Two of these face each other on every 12 mm guide rod of a robot's wheel suspension and centre a coil spring of 20.8 mm inside and 24 mm outside diameter between them. The lower one rides on the end of a ball bush of 21 mm diameter, the upper one hangs under a circlip whose lugs reach 18 mm across; at rest their outer faces are 49 mm apart and the spring between them is 43 mm long. The pair must also end the wheel's upward travel after 10 mm, through a 3 mm rubber washer of 19.5 mm diameter that sits on the rod between them, with shocks of up to 300 N; the spring gives up to 35 N, the place is dry but dusty, and 16,000 pieces are needed a year.

At 16,000 a year this is a moulding, and acetal slides on the steel rod without grease. One shape serves both ends.

The flange follows from the lengths: 49 less 43 leaves 3 mm for each. At 28 mm diameter it covers the spring's 24 mm and the bush's end.

A sleeve of 18 mm diameter fits inside the spring with 1.4 mm of play all round. Its length sets the travel stop. Two seats of 18 mm height and the 3 mm washer fill 39 of the 49 mm, which leaves the 10 mm asked for, so the sleeve is 15 mm long. Its end has about 125 mm² of face, so 300 N presses with 2.4 MPa.

The bore is 12.4 mm at the sleeve's tip and widens toward the flange by 0.6 degrees of draft, which keeps it loose on the rod. A 0.4 mm radius at the sleeve's root avoids a sharp corner and stays clear of the spring.

The model, in CadQuery:

```python
"""Spring seat."""

import math
import cadquery as cq

PAD_DRAFT = 0.6
SPRING_SEAT_D, SPRING_SEAT_T, SLEEVE_D, SLEEVE_L, SLEEVE_BORE = 28, 3, 18, 15, 12.4


def tan(degrees):
    return math.tan(math.radians(degrees))


top, lean = SPRING_SEAT_T + SLEEVE_L, tan(PAD_DRAFT)
points = [
    (SLEEVE_BORE / 2 + top * lean, 0),
    (SPRING_SEAT_D / 2, 0),
    (SPRING_SEAT_D / 2 - 0.1, SPRING_SEAT_T),
    (SLEEVE_D / 2, SPRING_SEAT_T),
    (SLEEVE_D / 2 - SLEEVE_L * lean, top),
    (SLEEVE_BORE / 2, top),
]
section = (
    cq.Sketch()
    .polygon(points + points[:1])
    .vertices(cq.selectors.NearestToPointSelector((SLEEVE_D / 2, SPRING_SEAT_T, 0)))
    .fillet(0.4)
    .reset()
)
seat = cq.Workplane("XZ").placeSketch(section).revolve(360, (0, 0, 0), (0, 1, 0))

result = seat
```
